- Closes a toy controller over its circuit board, which carries sockets, switches and a lamp.
- Datum: centre of the controller's underside; z up. Room: 50.2 x 70.2 mm, up to z = 30 mm.
- The base is 49.8 x 69.8 mm and ends at z = 19.3 mm. Both long walls dip 2.1 mm there over 30 mm. Screws of 2 mm come from below at (±19.3, ±30.6), each through a recess in the base's top, 4 mm wide and 0.8 mm deep.
- Board top at z = 26.2 mm, to be held down at its edges, y = ±20 mm. The board is 44.6 x 65 mm; its corners are cut away beyond x = ±16.7 and y = ±27.9 mm.
- Four USB-C sockets: x = ±11, faces at y = ±33.7, centres at z = 23.6 mm. They take the kit's leads, whose plugs have a long shell of 8 mm; 6.2 mm of it enters the socket.
- Buttons 8.6 mm square at x = -10, 0, 10 and y = 21 mm, on a strip with two 2 mm holes at x = ±5, y = 5.5 mm.
- Lamp at (0, -8), to be seen from above.
- A hand leans on top with 30 N.
- Yearly: 30,000.

The lid matches the base's outline and rises from 19.3 to 29.8 mm, with 2 mm walls. Tongues on the long walls fill the dips, so the lid cannot shift lengthwise.

Four corner posts take the tapping screws. Each ends in a 0.8 mm spigot that finds the base. Four ribs hold the board down at y = ±20 mm.

Behind each socket window the wall thins to about 1.05 mm, so the socket sits 1.2 mm below the surface. A plug's shell must reach 1.2 + 6.2 = 7.4 mm: the kit's 8 mm shells do, but a common one of about 6.65 mm does not go home. The windows are 9 x 3.3 mm with a small chamfer.

The button openings leave 0.15 mm all round, with a lead-in from below. Two pegs, 0.05 mm oversize, hold the button strip. Over the lamp the roof is 1.1 mm thick, so light ABS glows without a lens.

It is injection moulded, with a slide at each end for the socket windows. Across the plain roof, 30 N gives roughly 11 MPa on a 45 mm wide strip. The 1.1 mm bars between the buttons are weaker and need a test.

The model, in CadQuery:

```python
"""Controller lid."""

import math
import cadquery as cq

PITCH = 10
DRAFT = 1
BORE_DRAFT = 0.6
LEAD_IN = 0.5
WALL = 2
PILOT = 1.6
SCREW_BOSS = 4.4
BOX_X, BOX_Y, BOX_HIGH, BOX_R = 49.8, 69.8, 29.8, 5
SEAM = 19.3
SKIRT = 30
SKIRT_DEEP = 2
CASE_SCREWS = [(x * 19.3, y * 30.6) for x in (-1, 1) for y in (-1, 1)]
SPIGOT = 0.8  # of the lid's bosses in the base
BOARD_X = 44.6
BOARD_THICK = 1
BOARD_Z = 25.2
BOARD_RIB_Y, RIB = 20, 1.4
USB = (8.94, 3.26, 7.35)
USB_X, USB_FACE, USB_Z = 11, 33.7, BOARD_Z - USB[1] / 2
USB_WINDOW, USB_CHAMFER = (9, 3.3, 1.3), 0.25
BUTTON, BUTTON_R, BUTTON_Y, BUTTON_GAP = 8.6, 2.8, 21, 0.15
KEY_ARM, SPINE, SPINE_PEG, SPINE_GRIP = 13, (26, 5, 1.5), 2, 0.05  # three arms join the buttons to a spine on two pegs of the lid
LAMP_AT, LAMP_WINDOW, LAMP_SKIN = (0, -8), 10, 1.1  # the lamp glows through a thin place in the lid
BUTTON_XS = [-PITCH, 0, PITCH]
SIDES = (-1, 1)


def tapered(wide, long, radius, start, end, angle=DRAFT):
    """A prism that has the section's size at z = start and narrows toward z = end."""
    grow = 0
    if angle < 0:  # drawn from its wide end
        grow = abs(end - start) * math.tan(math.radians(-angle))
        start, end, angle = end, start, -angle
    section = cq.Sketch().rect(wide + 2 * grow, long + 2 * grow)
    if radius:
        section = section.vertices().fillet(radius + grow)
    return cq.Workplane("XY", origin=(0, 0, start)).placeSketch(section).extrude(end - start, taper=angle)


def disc(d, at, start, end, angle=DRAFT):
    """A round pin that has the diameter d at z = start and narrows toward z = end."""
    high = abs(end - start)
    tip = d / 2 - high * math.tan(math.radians(angle))
    cone = cq.Solid.makeCone(d / 2, tip, high, cq.Vector(at[0], at[1], start), cq.Vector(0, 0, end - start))
    return cq.Workplane(obj=cone)


def corner_post(x, y, inner, reach, start, end, angle):
    """A post round a screw at (x, y) that fills its corner of a housing and widens toward z = end."""
    grow = (end - start) * math.tan(math.radians(angle))
    r = inner + grow
    right, back = reach[0] + grow, reach[1] + grow
    bevel = min(reach) * 0.6 + (2 - math.sqrt(2)) * grow
    return (
        cq.Workplane("XY", origin=(x, y, end))
        .moveTo(-r, 0)
        .threePointArc((-r * math.sqrt(0.5), -r * math.sqrt(0.5)), (0, -r))
        .lineTo(right, -r)
        .lineTo(right, back - bevel)
        .lineTo(right - bevel, back)
        .lineTo(-r, back)
        .close()
        .extrude(start - end, taper=angle)
    )


SOCKETS = [(x * USB_X, s) for s in SIDES for x in SIDES]


def skirt(side):
    """Where one of the lid's long walls reaches down into the base's."""
    half = SKIRT / 2
    return (
        cq.Workplane("YZ", origin=(side * (BOX_X - WALL) / 2, 0, 0))
        .polyline([(-half, SEAM), (SKIRT_DEEP - half, SEAM - SKIRT_DEEP), (half - SKIRT_DEEP, SEAM - SKIRT_DEEP), (half, SEAM)])
        .close()
        .extrude(WALL / 2, both=True)
    )


SPINE_Y = -KEY_ARM - SPINE[1] / 2
PEG_XS = [s * PITCH / 2 for s in SIDES]

ceiling = BOX_HIGH - WALL
window = (BUTTON + 2 * BUTTON_GAP, BUTTON + 2 * BUTTON_GAP, BUTTON_R + BUTTON_GAP)

lid = tapered(BOX_X, BOX_Y, BOX_R, SEAM, BOX_HIGH, BORE_DRAFT).faces(">Z").edges().fillet(1)
lid = lid.cut(tapered(BOX_X - 2 * WALL, BOX_Y - 2 * WALL, BOX_R - WALL, SEAM, ceiling, BORE_DRAFT))
for side in SIDES:
    lid = lid.union(skirt(side))

posts = (
    corner_post(*CASE_SCREWS[-1], SCREW_BOSS / 2, (4.2, 2.9), SEAM, ceiling + 0.1, BORE_DRAFT)
    .mirror("YZ", (0, 0, 0), union=True)
    .mirror("XZ", (0, 0, 0), union=True)
)
lid = lid.union(posts)
for screw in CASE_SCREWS:
    lid = lid.union(disc(SCREW_BOSS - 0.6, screw, SEAM, SEAM - SPIGOT, 3 * DRAFT))
    lid = lid.cut(disc(PILOT + 0.05, screw, SEAM - SPIGOT, ceiling, BORE_DRAFT))

ribs = (
    cq.Workplane("XY", origin=(0, 0, BOARD_Z + BOARD_THICK))
    .rarray(BOARD_X, 2 * BOARD_RIB_Y, 2, 2)
    .box(3, RIB, WALL, centered=(True, True, False))
)
lid = lid.union(ribs)  # clamps the board
lid = lid.cut(disc(LAMP_WINDOW, LAMP_AT, ceiling, BOX_HIGH - LAMP_SKIN, 60))

channel_from, channel_to = BOX_Y / 2 - WALL - 1, USB_FACE + 0.15
channel = tapered(USB[0] + 0.8, channel_to - channel_from, 0, SEAM, BOARD_Z + 0.5, BORE_DRAFT)
usb_window = tapered(*USB_WINDOW, -WALL, 0, -BORE_DRAFT).union(tapered(*USB_WINDOW, -USB_CHAMFER, 0, -45))
for x, s in SOCKETS:
    lid = lid.cut(channel.translate((x, s * (channel_from + channel_to) / 2, 0)))
    outside = cq.Plane(origin=(x, s * BOX_Y / 2, USB_Z), xDir=(1, 0, 0), normal=(0, s, 0))
    lid = lid.cut(cq.Workplane(obj=usb_window.val().moved(outside.location)))

# with a lead-in from below
button_window = tapered(*window, BOX_HIGH, ceiling, -BORE_DRAFT).union(tapered(*window, ceiling + LEAD_IN, ceiling, -20))
for x in BUTTON_XS:
    lid = lid.cut(button_window.translate((x, BUTTON_Y, 0)))

pegs = (
    cq.Workplane("XY", origin=(0, 0, ceiling))
    .pushPoints([(x, BUTTON_Y + SPINE_Y) for x in PEG_XS])
    .circle((SPINE_PEG + SPINE_GRIP) / 2)
    .extrude(-SPINE[2])
    .faces("<Z")
    .edges()
    .chamfer(0.3)
)
lid = lid.union(pegs)

result = lid
```
